Two culture vessels and their bottles go to the autoclave in one carrier. They all hang in this part, and the user lifts the carrier by it. Positions are from the point midway between the vessels' axes.

- Vessels: 85 mm left and right, up to 97 mm across, each hung by a 115 mm seat ring
- Bottles slide in from the front: GL45 necks 136 mm and GL25 necks 82 mm to each side, 90 mm forward, hung by caps of 54 and 33 mm
- Each cap is kept in by two silicone buffers, 5 mm across with 3 mm stems
- Four posts with M4 threads: 162 mm to each side, 40 mm forward and 50 mm back
- One hand at the front, one at the rear; 15 kg plus 60 N of magnet pull
- Two round steel grips, 11 mm in diameter and 90 mm long, are welded under the front and rear edges, where the hands lift
- Autoclave: 385 mm inside, its centre 18 mm forward; steam at 121 °C
- Width available on the bench: 350 mm
- 300 a year

The autoclave decides the outline. A plain rectangle of 340 x 202 mm would reach 198 mm from the centre, where only 192.5 are free. Cutting each corner back by 8 x 24 mm brings that to 191.

Holes of 100 mm let the glass through and leave 7.5 mm of ledge under each seat ring. The forks are 46 and 26 mm wide, 1 mm more than the necks. The 3 mm buffer holes lie just in front of each cap's widest point, so a cap must squeeze both buffers by 0.8 mm to leave.

Slots of 90 x 26 mm take the hands and leave bars 11 mm wide. The grips under these bars keep the fingers off the sheet's cut edges. Each hand lifts (147 + 60) / 2 = 104 N. In 3 mm sheet the bar, even without its grip, then sees 104 x 90/8 / (11 x 3²/6) = 71 MPa, well under the yield of 304.

The shelf is flat, so the laser makes it in one step, and 304 stands the steam.

CAD program (CadQuery, mm):

```python
"""Carrier shelf.

The origin lies level with the top face, 26 mm in front of the shelf's front edge and 145 mm in front of the point midway between the vessels' axes; Y points to the rear.
"""

from math import acos, sin
import cadquery as cq

M4 = 4.5
VESSEL_X = 85
VESSEL_Y = 145
BORE = 90
GLASS = 3
CARRIER_W = 340
CARRIER_FRONT = 26
CARRIER_BACK = 228
SHELF_T = 3
CORNER_X = 162
CORNER_Y = 24
BUFFER_D = 5
BUFFER_STEM = 3
BUFFER_SQUEEZE = 0.8
HAND_SLOT = (90, 26)
HAND_BAR = 11
PILLARS = [(x, y) for x in (-162, 162) for y in (105, 195)]
BOTTLE = (70, 138, 45, 4, 30, 2.5, 88, (-136, 55))  # 250 ml, GL45 neck
VIAL = (36, 80, 25, 3.5, 16, 2, 44, (-82, 55))  # 25 ml, GL25 neck
CAP, VIAL_CAP = (54, 24, 34, [(-7.5, -4), (7.5, -4), (0, 8.5)]), (33, 16, 15, [(-4.5, 0), (4.5, 0)])  # diameter, ribs, opening, tubes
GLASS_R = BORE / 2 + GLASS


def carrier_outline(x, inset=0):
    """The plan of the shelf, with its corners cut back."""
    front, back = CARRIER_FRONT, CARRIER_BACK
    right = [(CORNER_X, front + inset), (x, front + CORNER_Y), (x, back - CORNER_Y), (CORNER_X, back - inset)]
    return right + [(-u, v) for u, v in right[::-1]]


def buffers():
    """Places on both sides of each cap, just in front of its widest point."""
    for cap, kind in ((CAP, BOTTLE), (VIAL_CAP, VIAL)):
        (x, y), reach = kind[-1], (cap[0] + BUFFER_D) / 2
        aside = reach - BUFFER_SQUEEZE
        yield from ((fork + side * aside, y - reach * sin(acos(aside / reach))) for fork in (x, -x) for side in (-1, 1))


shelf = cq.Workplane("XY").polyline(carrier_outline(CARRIER_W / 2)).close().extrude(-SHELF_T)

for kind in (BOTTLE, VIAL):  # forks for the bottles' necks
    (x, y), w = kind[-1], kind[2] + 1
    shelf = shelf.pushPoints([(x, y - 30.5), (-x, y - 30.5)]).slot2D(60 + w, w, 90).cutBlind(-SHELF_T)

shelf = (
    shelf.edges("|Z")
    .filter(lambda edge: edge.Center().y < CARRIER_FRONT + 1 or abs(edge.Center().x) > CORNER_X - 1)
    .fillet(1.5)
)

hand_y = HAND_BAR + HAND_SLOT[1] / 2
shelf = (
    shelf.pushPoints([(0, CARRIER_FRONT + hand_y), (0, CARRIER_BACK - hand_y)])
    .slot2D(*HAND_SLOT)
    .cutBlind(-SHELF_T)
    .pushPoints([(-VESSEL_X, VESSEL_Y), (VESSEL_X, VESSEL_Y)])
    .circle(GLASS_R + 2)
    .cutBlind(-SHELF_T)
    .pushPoints(PILLARS)
    .circle(M4 / 2)
    .cutBlind(-SHELF_T)
    .pushPoints(list(buffers()))
    .circle(BUFFER_STEM / 2)
    .cutBlind(-SHELF_T)
)

result = shelf
```
